- Rides on a turning M3 × 0.5 screw and swings a forked landing gear leg by a cross pin on either side.
- Datum: the cross pins' axis and the mid-plane. "Up" is away from the leg's pivot. The screw's axis lies 1 mm up.
- Fork: two cheeks, from 2.5 to 5.75 mm off the mid-plane, with slots 3.25 mm wide. At each end of travel a flat latch face lies 1.25 mm below the pins' axis.
- Tracks: 2.5 mm wide, between 6 and 7.5 mm off the mid-plane on both sides. They guide the nut and keep it from turning.
- End switches: 0.8 mm buttons facing along the travel, centred 4.5 mm up, under a board at 5.4 mm. The nut must press them.
- Forces: 19 N along the screw in use, 38 N stalled; 122 N up from a latch face, carried into the tracks.
- Grease once, no upkeep. 60,000 pieces a year.

Round sides must drive the fork, while flats must lie on latch and track. The nut is therefore pressed from steel powder along its pins, which gives flats without draft. It is then sintered, tapped across and oiled, so the thread keeps some lubricant of its own.

- The pins are 3 mm round with flats 2.4 mm apart, and 14.7 mm long over both. Each enters its track by 1.35 mm.
- The latch load bends them with 61 N × 2.6 mm, or 71 MPa.
- The block is 4.6 mm wide, 0.2 mm clear of each cheek, and leaves 0.8 mm of wall beside the thread. Its 4.5 mm length holds nine turns.
- A finger 1.2 mm thick rises to 4.95 mm. Its side is flat up to 4.7 mm, so it meets the button's middle squarely, and it stays 0.45 mm under the board.

The model, in CadQuery:

```python
"""T-nut. A block with a pin on each side and a finger for the switches, tapped across for the lead screw"""

import math

import cadquery as cq

OFFSET = 1
PIN_D, PIN_FLATS, PIN_L, PIN_EDGE = 3, 2.4, 14.7, 0.3  # the round sides drive the fork; one flat lies on a latch face, the other in the track
NUT_L, NUT_W, NUT_Y, NUT_R = 4.5, 4.6, (-2.2, 3.45), 0.5
FINGER_T, FINGER_Y = 1.2, 4.95  # presses the end switches
THREAD_D = 3


def nut_block():
    """The nut's block and finger, about its pins."""
    front, back = NUT_Y
    base = cq.Workplane("XY", origin=(0, front, 0))
    block = base.box(NUT_L, back - front, NUT_W, centered=(True, False, True)).edges("|Z").fillet(NUT_R)
    finger = base.box(FINGER_T, FINGER_Y - front, NUT_W, centered=(True, False, True))
    return (
        block.union(finger)
        .edges("|Z")
        .filter(lambda e: abs(abs(e.Center().x) - FINGER_T / 2) < 0.01 and e.Center().y > 0)
        .fillet(NUT_R / 2)
    )


def pin():
    r, y = PIN_D / 2, PIN_FLATS / 2
    x = math.sqrt(r**2 - y**2)
    return (
        cq.Workplane("XY")
        .moveTo(-x, -y)
        .lineTo(x, -y)
        .threePointArc((r, 0), (x, y))
        .lineTo(-x, y)
        .threePointArc((-r, 0), (-x, -y))
        .close()
        .extrude(PIN_L / 2, both=True)
        .edges("|Z")
        .fillet(PIN_EDGE)
    )


thread = cq.Workplane("YZ", origin=(0, OFFSET, 0)).circle(THREAD_D / 2).extrude(NUT_L, both=True)

result = nut_block().union(pin()).cut(thread)
```
